The power and data cables of an industrial robot enter through a box low on its base, and this is the body of that box, open at both ends. Measured outward from the robot's turning axis and up from the floor face, its back plate ends at 221 mm, a sheet drum of 287 mm inside radius surrounds the base and leaves an opening 222 mm wide from 168 mm up, and a stop bracket hangs over it at 314 mm and reaches out to 390 mm. The front takes a frame and a connector plate whose plugs are pulled by hand, and inside go an earth bar 158 mm long and some fifty wires; a 47 mm conduit must enter from below, inside the drum, into a gland that stands in the box on two M6 screws 82 mm apart and bonds the cables' screens to the box. It has to keep out dust and splashes, and 400 are made a year.

A length of rectangular hollow section is already a closed body with four walls, so I would saw it to length instead of folding and welding sheet. But 220 × 140 × 4 mm is not a usual stock size, and the 96 m that 400 boxes take a year are too little for a mill to roll it specially. Unless a stockist has it, the body must be folded from 4 mm sheet as two channels, welded together along the middle of the 140 mm sides and ground flush outside, where the drum leaves only 1 mm.

The section is 220 × 140 mm with 4 mm walls. It passes the drum's opening with 1 mm at each side and sits 2 mm below the stop bracket. Inside, 212 mm of width takes the 158 mm earth bar with room for wires at its ends.

The body runs from 221 to 462 mm, so it is 241 mm long. Its front stands 72 mm clear of the bracket above, where a hand can reach the plugs.

The gland's hole is in the floor at 253 mm, about midway between the back plate and the drum, so the conduit rises inside the drum. Mild steel welds readily to the back plate and front frame, which closes both joints without gaskets. The welded box is then painted, except for the rear of the back plate, which stays bare to bond the box to the base, and the floor under the gland, which stays bare to bond the cables' screens to the box.

The model, in build123d:

```python
"""Junction box."""

import math
from collections import namedtuple
from build123d import *

LEAD = 0.5  # lead-in chamfer
PITCH = {3: 0.5, 4: 0.7, 5: 0.8, 6: 1, 8: 1.25, 10: 1.5, 12: 1.75, 14: 1.5, 16: 2, 18: 1.5, 20: 2.5, 32: 1.5}
CLEAR = {3: 3.4, 4: 4.5, 5: 5.5, 6: 6.6, 8: 9, 10: 11, 12: 13.5, 16: 17.5, 20: 22}


def polar(r, angle, centre=(0, 0)):
    return centre[0] + r * math.cos(math.radians(angle)), centre[1] + r * math.sin(math.radians(angle))


def pair(a):
    return (-a / 2, 0), (a / 2, 0)


def level(z, x=0, y=0, out=1, turn=0):
    return Plane((x, y, z), x_dir=(*polar(1, turn), 0), z_dir=(0, 0, out))


def end(x, y=0, z=0, out=1, turn=0):
    return Plane((x, y, z), x_dir=(0, *polar(1, turn)), z_dir=(out, 0, 0))


RIB_FACE = 196
BOX_Z = 242
BOX_W = 220
BOX_H = 140
BOX_WALL = 4
BOX_POST = 20
BOX_FLANGE_T = 5
BOX_TO = 462
BOX_LOW, BOX_FROM = BOX_Z - BOX_H / 2, RIB_FACE + BOX_POST + BOX_FLANGE_T
BOX_WAY = (253, 0)
BOX_WAY_D = 52
BOX_GLAND_SCREWS = pair(82)


def turned(profile, plane=Plane.XY):
    """A profile of (radius, height) or (radius, height, fillet) points, revolved about the plane's z."""
    with BuildPart() as solid:
        with BuildSketch(Plane(plane.origin, x_dir=plane.x_dir, z_dir=-plane.y_dir)) as half:
            Polygon(*[p[:2] for p in profile], align=None)
            for r, z, size in (p for p in profile if len(p) == 3):
                fillet(half.vertices().sort_by_distance((r, z, 0))[0], size)
        revolve(axis=Axis(plane.origin, plane.z_dir))
    return solid.part.solid()


def hull_edges(circles):
    """The arcs and tangents that run anticlockwise round circles (x, y, r); a negative r is a hollow."""
    legs = list(zip(circles, circles[1:] + circles[:1]))
    ways = [math.degrees(math.atan2(b[1] - a[1], b[0] - a[0]) - math.acos((a[2] - b[2]) / math.dist(a[:2], b[:2]))) for a, b in legs]
    edges = []
    for (a, b), before, way in zip(legs, ways[-1:] + ways, ways):
        sweep = (way - before) % 360 - 360 * (a[2] < 0)
        edges.append(Edge.make_three_point_arc(*[polar(a[2], before + sweep * f, a) for f in (0, 0.5, 1)]))
        edges.append(Edge.make_line(polar(a[2], way, a), polar(b[2], way, b)))
    return edges


def hull(circles, inset=0):
    return Wire(hull_edges([(x, y, r - inset) for x, y, r in circles]))


def corners(x0, x1, y0, y1, r):
    return [(x0 + r, y0 + r, r), (x1 - r, y0 + r, r), (x1 - r, y1 - r, r), (x0 + r, y1 - r, r)]


def oblong(w, h, corner):
    return hull(corners(-w / 2, w / 2, -h / 2, h / 2, corner))


Cut = namedtuple("Cut", "name kind plane size depth spots cored", defaults=(((0, 0),), 0))
CORNER = 10.5  # left by a 20 mm end mill
POINT = math.tan(math.radians(20))  # a 140 degree drill


def tap_drill(m, depth):
    return round(m - PITCH[m], 2), depth + 2 * PITCH[m]


def cutter(cut):
    """The solid that one feature takes away, about the origin."""
    if cut.kind == "flat":
        return Solid.extrude(Face(oblong(*cut.size, CORNER)), (0, 0, cut.depth))
    if cut.kind == "slot":
        return Solid.extrude(Face(hull([(x, y, cut.size[1] / 2) for x, y in pair(cut.size[0] - cut.size[1])])), (0, 0, cut.depth))
    if cut.kind == "collar":
        return tube(*cut.size, 0, cut.depth)
    r, deep = cut.size / 2, cut.depth
    if cut.kind == "vee":
        return Solid.extrude(Face(Wire.make_polygon([(-r, 0, -deep), (-r, 2 * deep, deep), (-r, -2 * deep, deep)])), (cut.size, 0, 0))
    if cut.kind in ("face", "sink"):
        return Solid.make_cylinder(r, deep)
    if cut.kind == "bore":
        return Solid.make_cylinder(r, deep, Plane.XY.offset(-deep))
    if cut.kind == "seat":
        return turned([(0, -deep), (r, -deep), (r, -LEAD), (r + LEAD, 0), (0, 0)])
    if cut.kind == "tap":
        core, drilled = tap_drill(cut.size, deep)
        return turned([(0, -drilled - POINT * core / 2), (core / 2, -drilled), (core / 2, -deep), (r, -deep), (r, 0), (0, 0)])
    return turned([(0, -deep - POINT * r), (r, -deep), (r, 0), (0, 0)])


def machine(cuts):
    """Takes the features out of the part that is being built."""
    add([tool.moved(at) for cut, tool in zip(cuts, map(cutter, cuts)) for at in on(cut.plane, cut.spots)], mode=Mode.SUBTRACT, clean=False)


def on(plane, spots=((0, 0),), lift=0):
    return [plane.location * Pos(u, v, lift) for u, v in spots]


def tube(inside, outside, low, high, plane=Plane.XY):
    return turned([(inside / 2, low), (outside / 2, low), (outside / 2, high), (inside / 2, high)], plane)


def box_tube(plane, w, h, wall, length):
    with BuildPart() as piece:
        with BuildSketch(plane):
            RectangleRounded(w, h, 2 * wall)
            RectangleRounded(w - 2 * wall, h - 2 * wall, wall, mode=Mode.SUBTRACT)
        extrude(amount=length)
    return piece.part


BOX_FLOOR = level(BOX_LOW, *BOX_WAY, -1, 90)
BOX_CUTS = [Cut("cable way", "seat", BOX_FLOOR, BOX_WAY_D, BOX_WALL + 1), Cut("gland screws", "drill", BOX_FLOOR, CLEAR[6], BOX_WALL + 1, BOX_GLAND_SCREWS)]

with BuildPart() as box:
    add(box_tube(end(BOX_FROM, 0, BOX_Z), BOX_W, BOX_H, BOX_WALL, BOX_TO - BOX_FROM))
    machine(BOX_CUTS)

result = box.part
```
